This is the moving plate of a motor's holding brake. With the power off, six springs on a 59 circle press it with 198 N against a friction lining, 45 to 51.8 across. With the power on, a magnet pulls it 0.2 mm the other way. The magnet's inner pole is 20 to 35 across, its outer pole 52 to 66, and the plate must carry at least 0.45 mWb between them.

It slides on three fixed steel spacers, 6.2 across, on the 59 circle at 15°, 135° and 255°. They also stop it turning under its half of the brake torque, 1.9 N m. The shaft through the middle is 18.6, the housing round it 67.7. The surroundings are dry, with lining dust, at up to 120 °C. One per motor, 20,000 motors a year.

Flux decides the thickness. All of it crosses the 35 mm circle, where 3.8 mm of steel offers π × 35 × 3.8 = 418 mm². That gives 1.1 T at 0.45 mWb; a 2.5 mm plate would reach 1.6 T and start to choke the magnet.

S235 is magnetic enough and cheap to blank. The plate is stamped, zinc-plated and then ground on both faces. The lining rubs on bare steel, and the 0.2 mm gap is flat.

Outside 66 and bore 20 match the magnet's poles; the bore clears the shaft by 0.7. Three forks, 6.45 wide and open at the rim, straddle the spacers with 0.25 play, so the plate slides freely. The torque puts 1900 / (3 × 29.5) = 21 N on each spacer. The springs push on the solid plate between the forks.

CAD program (CadQuery, mm):

```python
"""Armature."""

import cadquery as cq

BRAKE_ANGLE = 75
BRAKE_D = 66
BRAKE_BORE = 20
BRAKE_PCD = 59
ARMATURE_T = 3.8
SPACER_D = 6.2
SPACER_PLAY = 0.25


def brake_plate(bore, fork, thickness):
    """A disc with three forks of that width."""
    forks = (
        cq.Workplane("XY")
        .polarArray(BRAKE_PCD / 2 + 4, BRAKE_ANGLE + 60, 360, 3)
        .slot2D(8 + fork, fork)
        .extrude(thickness)
    )
    return (
        cq.Workplane("XY")
        .circle(BRAKE_D / 2)
        .circle(bore / 2)
        .extrude(thickness)
        .cut(forks)
    )


armature = brake_plate(BRAKE_BORE, SPACER_D + SPACER_PLAY, ARMATURE_T)

result = armature
```
